In a robot joint, this part carries the gear's output to a torque sensor. It also holds a cable tube and closes the grease space. Two joints of each arm use it: 400 a year.

Datum: the gear's output face, z = 0, with z toward the sensor.
- Gear: Ø60 face, centring bore Ø43.2, eight M3 threads on Ø54. Rotating parts lie below z = -1.5 inside the bore.
- Motor shaft: its nose, Ø15, ends at z = 1.3 and turns inside a 15 x 21 x 3 seal, which lies from z = -1 to 2.
- Sensor: back face at z = 6.5, bore Ø18, 6 mm thick at the hub. Six M5 x 12 screws on Ø28, every 60° from 0°, and a Ø3 pin at 150° on the same circle.
- The sensor's flat back, Ø66, overhangs the gear screws.
- Cable tube: Ø11.92 outside, Ø10 inside, arriving from below and ending at z = 8.5. A low-strength compound holds it, so that this part can be drawn off the tube to service the gear.
- Torque: 51 N m continuous, 70 N m peak.

Everything here is concentric, so the part is turned in one piece, then drilled, tapped and reamed.

The sensor screws set the material. At 14 mm radius, 70 N m is 5.0 kN round the circle, or 830 N for each of six screws. They stand clear in the sensor's Ø5.5 holes, so friction carries this: at a coefficient of 0.15, each must clamp with about 5.5 kN. An M5 of class 8.8 can give 7 kN, and each has 6 mm of thread engaged. I use 7075-T6 for those threads.

These six holes run right through into the grease space, and grease could creep up dry threads to the sensor. Blind holes don't fit: the screws reach 6 mm deep and the tap needs about 2.4 mm beyond them, but the hub is only 7.5 mm deep. So the screws go into clean threads with a medium-strength thread sealant, which a key can still undo. It is kept off the sensor's seat, where friction carries the torque. The pin's hole runs through too, and the pin's press fit closes it.

The plate under the gear screws is 3 mm thick. With 3 mm heads on top, that leaves 0.5 mm below the sensor. Inside the heads the plate rises as a cone, from Ø47 to the Ø36 sensor seat, and gives the hub its depth.

A Ø43.17 spigot, 1 mm long, centres the flange in the gear and stays 0.5 mm off the rotating parts. A Ø17.97 pilot centres the sensor. The seal sits in a Ø21 pocket open to the gear. Above it, the cable tube enters a Ø12 bore and bottoms on a shoulder whose Ø10 hole matches the tube's inside.

The part in build123d (millimetres):

```python
"""Medium output flange."""

import math
from typing import NamedTuple
from build123d import *

LEAD_IN = 0.4  # chamfer on bores, spigots and shaft ends
SLIP = 0.03
CLEAR = {2: 2.4, 2.5: 2.9, 3: 3.4, 4: 4.5, 5: 5.5, 6: 6.6, 8: 9}
PITCH = {2: 0.4, 2.5: 0.45, 3: 0.5, 4: 0.7, 5: 0.8, 6: 1, 10: 0.75}  # M10 is a fine thread
CAP_HEAD = {2: (3.8, 1.5), 2.5: (4.5, 2), 3: (5.5, 2.5), 4: (7, 3), 5: (8.5, 4), 6: (10, 5)}  # ISO 4762: head, key
PIN_SEAT = 2.98


class Frame(NamedTuple):
    """What drives with one motor diameter share."""
    name: str
    stator_d: float
    stator_bore: float
    winding_h: float
    rotor_bore: float
    housing_d: float
    front_wall: float
    bearing: str
    shaft_d: float
    bearing_d: float
    bearing_w: float
    waves: int  # of the wave spring
    seal_d: float
    seal_w: float
    nose_d: float  # the motor shaft's end, and the seal round it in the output flange
    nose_seal_d: float
    tube_d: float
    brake_d: float
    brake_l: float
    post_r: float
    board_d: float
    plate_t: float  # of the output flange
    sensor_d: float
    sensor_t: float
    sensor_hub_t: float
    sensor_dish_d: float
    window_w: float
    window_r: float
    rim_pcd: float
    rim_screw: tuple
    radial_screw: tuple
    radial_thread_l: float
    amplifier_d: float
    amplifier_post_r: float
    web_t: float  # of the neck that is screwed to the sensor


SLIM_FRAME = Frame("Slim", stator_d=50, stator_bore=35, winding_h=4, rotor_bore=26, housing_d=58, front_wall=3,
                   bearing="6803", shaft_d=17, bearing_d=26, bearing_w=5, waves=4, seal_d=23, seal_w=3, nose_d=15, nose_seal_d=21, tube_d=12,
                   brake_d=38, brake_l=14, post_r=22.5, board_d=57, plate_t=3, sensor_d=66, sensor_t=8, sensor_hub_t=6, sensor_dish_d=50, window_w=6, window_r=1.6,
                   rim_pcd=58, rim_screw=(3, 10), radial_screw=(3, 10), radial_thread_l=5.7, amplifier_d=48, amplifier_post_r=14, web_t=5)
GEAR_EFFICIENCY = 0.75
REAR_FLANGE_T = 5
REAR_SPIGOT_L = 2
TUBE_WALL = 1
PILOT_L = 5
PILOT_MOUTH = 3
TUBE_COLLAR_L = 1
OUTPUT_RING_T = 2
SHIM_T = 0.5
POST_L = 22
READER_T = 3
READ_GAP = 0.5
RADIAL_ANGLES = tuple(range(0, 360, 45))
HUB_ANGLES = tuple(range(0, 360, 60))
HUB_PIN_ANGLE = 150


class Drive(NamedTuple):
    """A hat-type strain wave gear unit of the high-torque series, with the motor and the sensor hub that go with it."""
    name: str
    frame: Frame
    size: int
    ratio: int
    average: float  # the gear's limits, N m: without end, and in starting and stopping
    peak: float
    gear_d: float
    gear_pcd: float
    gear_l: float
    ring_h: float
    cup_d: float
    spline_d: float
    spline_w: float
    spline_pcd: float
    gear_screw: float
    tie_l: float
    mount_l: float
    spline_screw_l: float
    flange_t: float
    stack: float
    motor_torque: float
    brake_torque: float
    hub_d: float
    hub_pcd: float
    hub_screw: tuple
    blade_t: float  # the sensor's eight upright blades carry the tilt, and give way to torque
    gauge_web: tuple  # width and thickness of its four flat webs, which torque shears

    @property
    def rated(self):
        return min(self.average, int(self.motor_torque * self.ratio * GEAR_EFFICIENCY))

    @property
    def stack_top(self):
        return -(self.frame.front_wall + 1 + self.frame.winding_h)

    @property
    def winding_end(self):
        return self.stack_top - self.stack - self.frame.winding_h

    @property
    def rear_face(self):
        return self.winding_end - 1.5 - REAR_FLANGE_T

    @property
    def housing_end(self):
        return self.rear_face + REAR_FLANGE_T - REAR_SPIGOT_L

    @property
    def board_z(self):
        return self.rear_face - brake_lug_t(self.frame) - POST_L

    @property
    def track_z(self):
        return self.board_z + READER_T + READ_GAP

    @property
    def shaft_end(self):
        return self.track_z + OUTPUT_RING_T + SHIM_T + TUBE_COLLAR_L + 0.5

    @property
    def sensor_z(self):
        return self.gear_l + self.frame.plate_t + self.gear_screw + 0.5

    @property
    def sensor_face(self):
        return self.sensor_z + self.frame.sensor_t


def brake_lug_t(frame):
    return frame.brake_l + 7 + READ_GAP + READER_T - POST_L


MEDIUM = Drive("Medium", SLIM_FRAME, size=17, ratio=120, average=51, peak=70, gear_d=76, gear_pcd=70, gear_l=26.5, ring_h=19, cup_d=43, spline_d=60, spline_w=7, spline_pcd=54,
               gear_screw=3, tie_l=22, mount_l=30, spline_screw_l=8, flange_t=4.5, stack=20, motor_torque=0.6, brake_torque=0.5, hub_d=36, hub_pcd=28, hub_screw=(5, 12),
               blade_t=2.2, gauge_web=(5, 0.6))


class Holes(NamedTuple):
    """Like holes, each down the -Z of its place. kind: drill, tap, ream or counterbore; mouth: a countersink's diameter."""
    places: list
    d: float
    depth: float
    kind: str = "drill"
    through: bool = True
    mouth: float = 0


STANDING = (Align.CENTER, Align.CENTER, Align.MIN)


def circle_of(pcd, angles, z=0, turn=Location()):
    return [Rot(0, 0, angle) * Pos(pcd / 2, 0, z) * turn for angle in angles]


def drill(*patterns):
    for holes in patterns:
        if holes.mouth:
            with Locations(*holes.places):
                CounterSinkHole(holes.d / 2, holes.mouth / 2, holes.depth, 90)
            continue
        with Locations(*[place * Pos(0, 0, -holes.depth) for place in holes.places]):
            Cylinder(holes.d / 2, holes.depth, align=STANDING, mode=Mode.SUBTRACT)
            if holes.kind == "tap" and not holes.through:  # the drill goes deeper
                Cylinder((holes.d - PITCH[holes.d]) / 2, 3 * PITCH[holes.d], align=(Align.CENTER, Align.CENTER, Align.MAX), mode=Mode.SUBTRACT)


def outline(*corners):
    """Half the section of a round piece, as (radius, z), from corners (diameter, z) or (diameter, z, chamfer)."""
    points, result = [(c[0] / 2, c[1]) for c in corners], []
    for k, (p, corner) in enumerate(zip(points, corners)):
        for q in (points[k - 1], points[(k + 1) % len(points)]) if len(corner) > 2 else ():
            result.append(tuple(a + (b - a) * corner[2] / math.dist(p, q) for a, b in zip(p, q)))
        result += [p] * (len(corner) == 2)
    return result


def turn(profile, mode=Mode.ADD, at=Location()):
    with BuildSketch(Plane.XZ) as section:
        with BuildLine():
            Polyline(*profile, close=True)
        make_face()
    revolve(section.sketch.moved(at), Axis.Z.located(at), mode=mode)


def turned(profile, *holes):
    with BuildPart() as piece:
        turn(profile)
        drill(*holes)
    return piece.part


def output_flange_profile(drive):
    f, seat = drive.frame, drive.sensor_z - drive.gear_l
    stop = seat + PILOT_L - PILOT_MOUTH
    pilot, way, root = f.tube_d + 6 - SLIP, f.tube_d - 2 * TUBE_WALL, drive.spline_pcd - CAP_HEAD[drive.gear_screw][0] - 1.5  # the hub spreads out to the screws' heads
    return outline((f.tube_d, f.seal_w - 1, LEAD_IN), (f.nose_seal_d, f.seal_w - 1), (f.nose_seal_d, -1, 0.3),
                   (drive.cup_d + 0.2 - SLIP, -1, 0.3), (drive.cup_d + 0.2 - SLIP, 0), (drive.spline_d, 0), (drive.spline_d, f.plate_t, 0.3), (root, f.plate_t),
                   (drive.hub_d, seat), (pilot, seat), (pilot, seat + PILOT_L, LEAD_IN), (way, seat + PILOT_L, 2), (way, stop), (f.tube_d, stop))


def output_flange_holes(drive):
    """The hub's threads run through into the grease space, so their screws go in with thread sealant."""
    seat = drive.sensor_z - drive.gear_l
    return [Holes(circle_of(drive.spline_pcd, RADIAL_ANGLES, drive.frame.plate_t), CLEAR[drive.gear_screw], drive.frame.plate_t),
            Holes(circle_of(drive.hub_pcd, HUB_ANGLES, seat), drive.hub_screw[0], seat + 1, "tap"), Holes(circle_of(drive.hub_pcd, [HUB_PIN_ANGLE], seat), PIN_SEAT, seat + 1, "ream")]


drive = MEDIUM

result = turned(output_flange_profile(drive), *output_flange_holes(drive))
```
